- It holds a height-adjustable post, with a pair of soil-pressing discs, to a lug on a transplanter.
- Datum: the midpoint between the lug's two holes, measured up the post.
- Post: square tube, 25 mm outside and 21 mm inside, open at the top, which is 98 mm above the datum in the highest setting. It has 9 mm holes every 25 mm.
- Lug: 8 mm thick, flat against one side of the post, with 9 mm holes 25 mm above and below the datum.
- Two M8 x 20 bolts come through the lug. The post's 2 mm walls must not be crushed.
- No hand or spanner reaches inside the post.
- A stone pushes up with 500 N, which adds about 0.4 kN of pull to a bolt.
- 800 a year; mud gets in.

Bolts right through the post would squeeze its thin walls together. Two loose nuts inside could not be held. A single tapped bar does both jobs: it lies against the inside of one wall and clamps only that wall to the lug.

I saw it from 16 x 8 mm flat bar in S235, which drops easily into the 21 mm space. Lug, wall and bar add up to 18 mm, so the 20 mm bolts use all 8 mm of thread and stand 2 mm proud.

The two M8 holes are 50 mm apart, like the lug's. The bar is 135 mm long and reaches up to 98 mm, level with the top of the post in its highest setting. Its end can be held there while the bolts are started, and when flush it shows that the holes line up.

Zinc plating keeps the threads usable.

The model, in OpenSCAD:

```openscad
// Post nut bar. Slides down inside the post, and clamps one wall of it to the lug.

$fn = 96;
eps = 0.01;

POST_PITCH = 25;

width = 16;
thickness = 8;
bottom = -POST_PITCH - 12;
top = 98;
hole_d = 8;

module cross_holes(d, heights) {
    for (z = heights)
        translate([0, 0, z])
            rotate([90, 0, 0])
                cylinder(d = d, h = thickness + 2 * eps, center = true);
}

difference() {
    translate([-width / 2, -thickness / 2, bottom])
        cube([width, thickness, top - bottom]);
    cross_holes(hole_d, [-POST_PITCH, POST_PITCH]);
}
```
